- Fixed rear half of the cover over a laser tube on a moving gantry. The front half is a hood that hinges on it.
- Datum: middle of the gantry beam's top; x across, y rearward, z up.
- Screws to a shelf's flange, rear face at y 128.8: M4 at x 0, ±350, ±700, z −20. At its ends it laps two supports of the same outline, M4 at x ±741, z 78.
- Hinge line: y −30, z 142, with 4 mm leaves below it. Three hinges at x 0, ±690, each with two M4 screws 24 mm apart at y −17, into a nut pad 80 mm long beneath.
- The tube's clamps reach y 124 and z 118.
- Neighbouring covers begin at x ±750.
- The hinges' friction totals 7 N m.
- M5 earth studs: on the rear at x −700, z 35, and amid the left hinge's screws.
- 150 a year.

It rides on the gantry, so it should be light, yet it carries a hood. I fold 1.21 mm DC01 once, into an angle 175 mm high and 159 mm deep. The bend stiffens the long edge, and the end supports hold the section in shape.

The rear wall's outside is at y 130, flat against the shelf's flange, and its inside clears the tube's clamps by 4.8 mm. The top stops 1 mm short of the hinge line. A length of 1496 mm leaves a 2 mm gap to the cover at each end.

The hinges are the weak point of thin sheet. If only the 240 mm beside the three pads carried the 7 N m, the sheet would see about 120 MPa, which it can take. The pads are welded under it before coating.

All holes are cut flat by laser, among them two for pressed-in earth studs. The white powder coat is masked there.

The model, in build123d:

```python
"""Hood back."""

import math
from build123d import *

THIN = 1.21
CLEAR = {3: 3.4, 4: 4.5, 5: 5.5, 6: 6.6, 8: 9, 12: 12.5}  # ISO 273 medium, except 12, which is closer and not used here
STUD_HOLE = 5.02
BEAM_HALF = 1016
HOOD_FRONT, HOOD_REAR, HOOD_LOW, HOOD_TOP, HOOD_BEVEL, HOOD_HALF, HOOD_GAP = -140, 130, -37, 138, 42, 750, 2
HOOD_HINGE_Y, HOOD_HINGES = -30, (-690, 0, 690)
HINGE_IN = 13
HINGE_HOLES = [(-12, HINGE_IN), (12, HINGE_IN)]
BACK_EARTH_X = -700
COVER_EARTH_Z = 35
LIP_X = (734, 770)
BACK_TOP_SCREW = (741, 60)
BACK_SCREWS = (-700, -350, 0, 350, 700)
BACK_SCREW_Z = -20
DOWN = (0, 0, -1)
RIGHT = (1, 0, 0)
FORE = (0, -1, 0)
SIDES = (-1, 1)
CUT = Mode.SUBTRACT
ON_BASE = (Align.CENTER, Align.CENTER, Align.MIN)


def outline(points):
    """A closed sketch; a third number rounds that corner."""
    points = list(points)
    if sum(a[0] * b[1] - a[1] * b[0] for a, b in zip(points, points[1:] + points[:1])) < 0:
        points.reverse()
    with BuildSketch() as sketch:
        Polygon(*[p[:2] for p in points], align=None)
        for x, y, radius in (p for p in points if len(p) == 3):
            fillet(min(sketch.vertices(), key=lambda v: math.hypot(v.X - x, v.Y - y)), radius)
    return sketch.sketch


def sheet_faces(line, t, r=None):
    """Both faces of a sheet that lies left of the line. Bends have the inner radius r; a third number is a roll's outer radius."""
    points = [Vector(p[0], p[1]) for p in line]
    lefts = [Vector(a.Y - b.Y, b.X - a.X).normalized() for a, b in zip(points, points[1:])]
    near, far = [], []
    for given, p, a, b in zip(line, points, lefts[:1] + lefts, lefts + lefts[-1:]):
        q, turn = p + (a + b) * (t / (1 + a.dot(b))), a.cross(b).Z
        inner = given[2] - t if len(given) == 3 else r or t
        near.append((p.X, p.Y, inner + t * (turn > 0)) if turn else (p.X, p.Y))
        far.append((q.X, q.Y, inner + t * (turn < 0)) if turn else (q.X, q.Y))
    return near, far


def folded(line, t, r=None):
    """The section of a folded sheet."""
    near, far = sheet_faces(line, t, r)
    return outline(near + far[::-1])


def extrude_x(sketch, x0, x1, mode=Mode.ADD):
    """Extrudes a sketch drawn in y and z."""
    extrude(Plane.YZ.offset(x0) * sketch, amount=x1 - x0, dir=RIGHT, mode=mode)


def boss(d, points, way, length, mode=Mode.ADD):
    with Locations(*[Plane(p, z_dir=way) for p in points]):
        Cylinder(d / 2, length, align=ON_BASE, mode=mode)


def holes(d, points, way, depth):
    boss(d, points, way, depth, CUT)


def hinge_holes(places, y, z, way):
    return [(x + dx, y + way * dy, z) for x in places for dx, dy in HINGE_HOLES]


HOOD_LINE = [(HOOD_REAR, HOOD_LOW), (HOOD_REAR, HOOD_TOP), (HOOD_FRONT + HOOD_BEVEL, HOOD_TOP), (HOOD_FRONT, HOOD_TOP - HOOD_BEVEL), (HOOD_FRONT, HOOD_LOW)]
HINGE_EARTHS = [(HOOD_HINGES[0], HOOD_HINGE_Y + s * HINGE_IN, HOOD_TOP) for s in SIDES]  # under the left hinge
LIP_SHIFT = BEAM_HALF - LIP_X[1]
LIP_SCREWS = [(s * (BACK_TOP_SCREW[0] + shift), HOOD_REAR, HOOD_TOP - BACK_TOP_SCREW[1]) for shift in (0, LIP_SHIFT) for s in SIDES]

with BuildPart() as back:
    extrude_x(folded([*HOOD_LINE[:2], (HOOD_HINGE_Y + 1, HOOD_TOP)], THIN), HOOD_GAP - HOOD_HALF, HOOD_HALF - HOOD_GAP)
    holes(CLEAR[4], hinge_holes(HOOD_HINGES, HOOD_HINGE_Y, HOOD_TOP, 1), DOWN, THIN)
    holes(STUD_HOLE, [HINGE_EARTHS[1]], DOWN, THIN)
    holes(STUD_HOLE, [(BACK_EARTH_X, HOOD_REAR, COVER_EARTH_Z)], FORE, THIN)
    holes(CLEAR[4], [(x, HOOD_REAR, BACK_SCREW_Z) for x in BACK_SCREWS], FORE, THIN)
    holes(CLEAR[4], LIP_SCREWS[:2], FORE, THIN)

result = back.part
```
